Lid for the dust bin of a robot vacuum. It seals the bin, opens with a finger tip at each end, and is also what the owner grips to lift the full bin, about 0.25 kg, out of its well.

Datum: middle of the bin's rim; x along the bin, z up, in mm. The rim is 122 × 51 with 3 mm corners. A 3 mm foam gasket lies on it and seals at 2; it also covers the filter's top, which runs from x 44 to 57, all but the first 3 mm. Each end of the bin has a ledge, 18 wide, that stands out 1.3 at the rim and 1.1 at its lower edge, z -17. Cheeks above it are 16.4 apart. The robot's own lid closes at z 5. The well leaves 5.2 beyond each end of the bin, over a width of 20.8 and down to z -23.

The fan can draw 10 kPa in the bin. It is opened weekly and rinsed. 100,000 a year.

Suction presses the lid down with 0.01 N/mm² × 122 × 51 = 62 N, which helps the seal, so the hooks only have to squeeze the foam and carry the bin. A 1.6 mm plate in moulded ABS is enough. A rib 6 mm deep, just inside the gasket, keeps it flat.

Only 3 mm remain between the gasket and the robot's lid, too little for a handle. I sink two finger wells, about 7 mm deep, and leave a web between them as the grip. It rises 1 mm above the plate.

A hook at each end is 16 mm wide, 1.2 thick at its root and 1.6 at the barb. It reaches 19 mm down to its barb, which catches about 0.8 mm under the ledge. To pass the rim the barb has to spring out 1 mm; that length keeps the bending strain near 0.6 % and the force near 3 N before friction. Below the barb a 5 mm tab flares outward for the finger tip. Windows in the plate above the barbs, outside the gasket, let the mould form them without slides. Beside the windows the hook's inner face leans 0.2 mm inward on its way down; there the hook springs off the core once the other half of the mould has opened.

The barbs reach 1.1 mm in from the hooks, because the lid can shift 0.28 mm along the bin before a hook's face meets its ledge. With barbs of 0.8 mm, one would then be left with 0.24 mm. Moulding tolerances can use that up, and a full bin could drop from its lid. With 1.1 mm, at least 0.5 mm stays caught.

The model, in CadQuery:

```python
"""Bin lid. Each long hook ends in a tab that a finger tip lifts, with 4 N.
Drawn where it sits in the robot: the middle of the bin's rim is at (-32, 58, 74)."""

import math

import cadquery as cq

DRAFT = 1
RIB_DRAFT = 0.6  # tall ribs and deep cores
PLAY = 0.2
WIDTH = 341
PANEL_LOW = 79
BIN_RIGHT = -93
BIN_LEFT = 29
BIN_FRONT = 32.5
BIN_REAR = 83.5
BIN_TOP = 74
BIN_HOOK_W = 16
BIN_LEDGE = 1.3
FILTER_X = 12
BIN_HOOK_L = 19
BIN_HOOK_T = 1.4
BIN_TAB_L = 5
BIN_TAB_OUT = 1.6

BIN_BARB = 1.1  # keeps 0.5 under the ledge when the lid has shifted to one end
LID_GASKET_W = 4
BIN_LID_LOW, BIN_LID_TOP = BIN_TOP + 2, BIN_TOP + 3.6
BIN_CATCH_Z = BIN_LID_LOW - BIN_HOOK_L
BIN_AT, BIN_SIZE = ((BIN_RIGHT + BIN_LEFT) / 2, (BIN_FRONT + BIN_REAR) / 2), (BIN_LEFT - BIN_RIGHT, BIN_REAR - BIN_FRONT, 3)
BIN_ENDS = [(BIN_RIGHT, -1), (BIN_LEFT, 1)]
BIN_ARM, BIN_BARB_Z = BIN_LEDGE + 0.1, BIN_CATCH_Z - 0.05  # a hook's inner face, from the bin's end


def frame(length, width, r):
    return cq.Sketch().rect(length, width).vertices().fillet(r)


def level(z, dy=0):
    """A workplane at height z, over the middle of the bin."""
    return cq.Workplane("XY", origin=(BIN_AT[0], BIN_AT[1] + dy, z))


def lip(inset, r):
    """The lip's outline, rounded at the bin's right end only."""
    edge = LID_GASKET_W + PLAY + inset
    x0, x1 = BIN_RIGHT + edge, FILTER_X - 0.5 - inset
    return (
        cq.Sketch()
        .push([((x0 + x1) / 2, BIN_AT[1])])
        .rect(x1 - x0, BIN_SIZE[1] - 2 * edge)
        .reset()
        .vertices("<X")
        .fillet(r)
    )


def hook_section(x, side, *points):
    """An outline of (way out from the bin's end, height), drawn right across."""
    return cq.Workplane("XZ").polyline([(x + side * out, z) for out, z in points]).close().extrude(-WIDTH)


def hook_width(x, width):
    return (
        cq.Workplane("XY", origin=(x, BIN_AT[1], BIN_LID_LOW))
        .rect(12, width)
        .extrude(tip - BIN_LID_LOW, taper=RIB_DRAFT)
    )


def bin_hook_window(x, side):
    """Over a hook's barb, up through the lid; it lies outside the gasket."""
    points = (0.1, BIN_LID_TOP + 1), (BIN_ARM + 0.2, BIN_LID_TOP + 1), (BIN_ARM + 0.2, BIN_LID_LOW), (BIN_ARM, BIN_BARB_Z), (0.3, BIN_BARB_Z)
    return (
        cq.Workplane("XZ", origin=(0, BIN_AT[1], 0))
        .polyline([(x + side * out, z) for out, z in points])
        .close()
        .extrude(4, both=True)
    )


tip, outer, well = BIN_CATCH_Z - BIN_TAB_L, BIN_ARM + BIN_HOOK_T, BIN_LID_LOW - 7

lid = (
    level(BIN_LID_LOW)
    .placeSketch(frame(*BIN_SIZE))
    .extrude(BIN_LID_TOP - BIN_LID_LOW)
    .union(level(BIN_LID_LOW).rect(BIN_SIZE[0] + 2 * outer, BIN_HOOK_W).extrude(BIN_LID_TOP - BIN_LID_LOW))
)

# stiffens it against the gasket
lip_h = 6
lean = lip_h * math.tan(math.radians(RIB_DRAFT))  # the lip's inner face leans outwards on the way down
lip_core = (
    cq.Workplane("XY", origin=(0, 0, BIN_LID_LOW - lip_h))
    .placeSketch(lip(1.3 - lean, 0.8 + lean))
    .extrude(lip_h, taper=RIB_DRAFT)
)
lip_ring = (
    cq.Workplane("XY", origin=(0, 0, BIN_LID_LOW))
    .placeSketch(lip(0, 0.8))
    .extrude(-lip_h, taper=RIB_DRAFT)
    .cut(lip_core)
)
lid = lid.union(lip_ring)

# a grip between two finger wells
lid = lid.union(level(BIN_LID_LOW).placeSketch(frame(27, 33, 4.5)).extrude(well - BIN_LID_LOW, taper=DRAFT))
lid = lid.union(level(BIN_LID_TOP).placeSketch(frame(60, 2.4, 1)).extrude(PANEL_LOW - 0.4 - BIN_LID_TOP, taper=2))
for side in (1, -1):
    lid = lid.cut(
        level(BIN_LID_TOP, side * 8.15)
        .placeSketch(frame(24, 13.7, 3))
        .extrude(well + 1.5 - BIN_LID_TOP, taper=DRAFT)
    )

for x, side in BIN_ENDS:
    hook = (BIN_ARM + 0.2, BIN_LID_LOW), (outer, BIN_LID_LOW), (outer + 0.2, BIN_BARB_Z), (outer + BIN_TAB_OUT, tip), (BIN_ARM + BIN_TAB_OUT, tip), (BIN_ARM, BIN_BARB_Z)
    barb = (BIN_ARM + 0.9, BIN_BARB_Z), (BIN_ARM + 1.2, BIN_BARB_Z - 3), (BIN_ARM - BIN_BARB, BIN_BARB_Z - 0.6), (BIN_ARM - BIN_BARB, BIN_BARB_Z)
    lid = lid.union(hook_section(x, side, *hook).intersect(hook_width(x, BIN_HOOK_W)))
    lid = lid.union(hook_section(x, side, *barb).intersect(hook_width(x, 8)))
for x, side in BIN_ENDS:
    lid = lid.cut(bin_hook_window(x, side))

result = lid
```
